Close one end of the jaw slot in a gripper's housing, keep chips out, and carry one end of the front dust plate. Depth counts outward from the housing's side face, Y forward from its flange, Z from the mid-plane.

The part lies between two lips 40 mm apart. The housing's front is at Y 52. Parts that come out of the slot and need room:
- a rail 7 mm wide at Z 10.2, standing on Y 34.5, to depth 9.5; its carriage, Z 1.7 to 18.7 and up to Y 42.5, to depth 9.3;
- a jaw's slide, Z -1.4 to 18.7, Y 42.5 to 48.3, to depth 3.4;
- a wiper 26 mm wide and 1 mm thick, just behind the dust plate, to depth 10.9.

The plate has two 3.2 mm holes at depth 6.5, Z ±16.5. The housing can take threads only between 7 and 15 mm either side of the mid-plane, behind Y 30. No jaw force reaches this part. It may stand out by 15 mm. Quantity: 800 a year, for both ends.

With no jaw force to carry, the block only has to be stiff, light and well placed, so it's milled from 6061-T6 and anodised.

It measures 52 x 39.9 x 12 mm: flush with the housing's front, and with 0.1 mm of play between the lips. They set its height, and a 4 mm dowel sets it lengthwise.

Four M4 screws on 19.5 x 20 mm stand 10 mm either side of the mid-plane, where the housing has metal. Their heads sink into 8 mm counterbores, 4.6 mm deep.

Two stepped bays follow what comes out of the slot: 10 mm deep for rail and carriage, 3.8 mm for the slide. The deeper one leaves an outer wall of 2 mm. A shallow bay in the front face, 26.6 mm wide and 1.3 mm deep, lets the wiper slide behind the plate. Two M3 threads, 6 mm deep, hold the plate.

The stepped bays suit one hand, and a half turn about the gripper's axis makes the same block fit the opposite end.

CAD program (CadQuery, mm):

```python
"""Side block. Its inner face is x = 0; x and z are the brief's depth and Z, and y is the brief's Y plus 13 mm."""

from math import radians, tan
import cadquery as cq

PITCH = {2: 0.4, 3: 0.5, 4: 0.7, 5: 0.8, 6: 1.0}  # ISO 261 coarse threads
CLEARANCE = {2: 2.4, 4: 4.5, 5: 5.5}  # ISO 273 medium
DRILL_POINT = 140
RUN_OUT = 1.6  # pitches of plain hole under a thread
REAM_STOCK, REAM_RUN_OUT = 0.2, 0.7
EDGE = 0.3
LEAD_IN = 0.5
PRESS_FIT = 0.02
CBORE_D, CBORE_DEPTH = 8, 4.6
FLANGE_T = 13
BODY_W = 72
FRONT_Y = 65
SLOT_W = 40
BLOCK_T, BLOCK_FIT = 12, 0.1
BLOCK_M = 4
BLOCK_PATTERN = (19.5, 20)
BLOCK_SCREW_Y = 27.7
DOWEL_D, DOWEL_L, DOWEL_Z = 4, 10, 12
BAY_R, BAY_Y, BAY_TOP_Z = 2.1, 47, 19.05
BAYS = ((56.8, 1.3, 10), (62.9, -2.5, 3.8))  # front, bottom and depth: for rail and carriage, and for the slide's end
WIPER_BAY_L, WIPER_BAY_W, WIPER_BAY_DEPTH, WIPER_BAY_R = 11.1, 26.6, 1.3, 2.2
BLOCK_L, BLOCK_W = FRONT_Y - FLANGE_T, SLOT_W - BLOCK_FIT
PLATE_M = 3
PLATE_PATTERN = (85, 33)
PLATE_THREAD = 6


def point_length(d):
    """Height of the cone that a drill leaves."""
    return d / 2 / tan(radians(DRILL_POINT / 2))


def turned(outline):
    """A solid of revolution about Z from (radius, z) corners."""
    return cq.Workplane("XZ").polyline(outline).close().revolve(360, (0, 0, 0), (0, 1, 0)).val()


def blind_hole(d, depth, drill, drilled, mouth):
    """A chamfered hole down from z = 0, with the rest of its pilot hole below."""
    return turned([(0, 0), (d / 2 + mouth, 0), (d / 2, -mouth), (d / 2, -depth), (drill / 2, -depth), (drill / 2, -drilled), (0, -drilled - point_length(drill))])


def tapped_hole(m, depth, mouth=EDGE):
    return blind_hole(m, depth, m - PITCH[m], depth + RUN_OUT * PITCH[m], mouth)


def reamed_hole(d, depth):
    return blind_hole(d, depth, round(d, 1) - REAM_STOCK, depth + REAM_RUN_OUT, EDGE)


def counterbored_hole(m, length):
    r, bore = CLEARANCE[m] / 2, CBORE_D / 2
    return turned([(0, 0), (bore + EDGE, 0), (bore, -EDGE), (bore, -CBORE_DEPTH), (r, -CBORE_DEPTH), (r, -length), (0, -length)])


def face_at(origin, normal, x_dir):
    return cq.Workplane(cq.Plane(origin=origin, xDir=x_dir, normal=normal))


block = (
    cq.Workplane("XY", origin=(0, FLANGE_T, 0))
    .box(BLOCK_T, BLOCK_L, BLOCK_W, centered=(False, False, True))
    .faces("<X or >X")
    .edges()
    .chamfer(EDGE)
)

screw_hole = counterbored_hole(BLOCK_M, BLOCK_T)
block = block.cut(
    face_at((BLOCK_T, BLOCK_SCREW_Y, 0), (1, 0, 0), (0, 1, 0))
    .rarray(*BLOCK_PATTERN, 2, 2)
    .eachpoint(lambda loc: screw_hole.moved(loc), True)
)

dowel_hole = reamed_hole(DOWEL_D + PRESS_FIT, DOWEL_L / 2 + LEAD_IN)
block = block.cut(
    face_at((0, BLOCK_SCREW_Y, DOWEL_Z), (-1, 0, 0), (0, 1, 0))
    .pushPoints([(0, 0)])
    .eachpoint(lambda loc: dowel_hole.moved(loc), True)
)

for front, bottom, depth in BAYS:
    block = block.cut(
        cq.Workplane("XY", origin=(0, BAY_Y, bottom))
        .box(depth, front - BAY_Y, BAY_TOP_Z - bottom, centered=False)
        .edges("|X")
        .fillet(BAY_R)
    )

block = block.cut(
    cq.Workplane("XZ", origin=(0, FRONT_Y, 0))
    .rect(2 * WIPER_BAY_L, WIPER_BAY_W)
    .extrude(WIPER_BAY_DEPTH)
    .edges("|Y")
    .fillet(WIPER_BAY_R)
)

plate_hole = tapped_hole(PLATE_M, PLATE_THREAD)
block = block.cut(
    face_at(((PLATE_PATTERN[0] - BODY_W) / 2, FRONT_Y, 0), (0, 1, 0), (1, 0, 0))
    .pushPoints([(0, -PLATE_PATTERN[1] / 2), (0, PLATE_PATTERN[1] / 2)])
    .eachpoint(lambda loc: plate_hole.moved(loc), True)
)

result = block
```
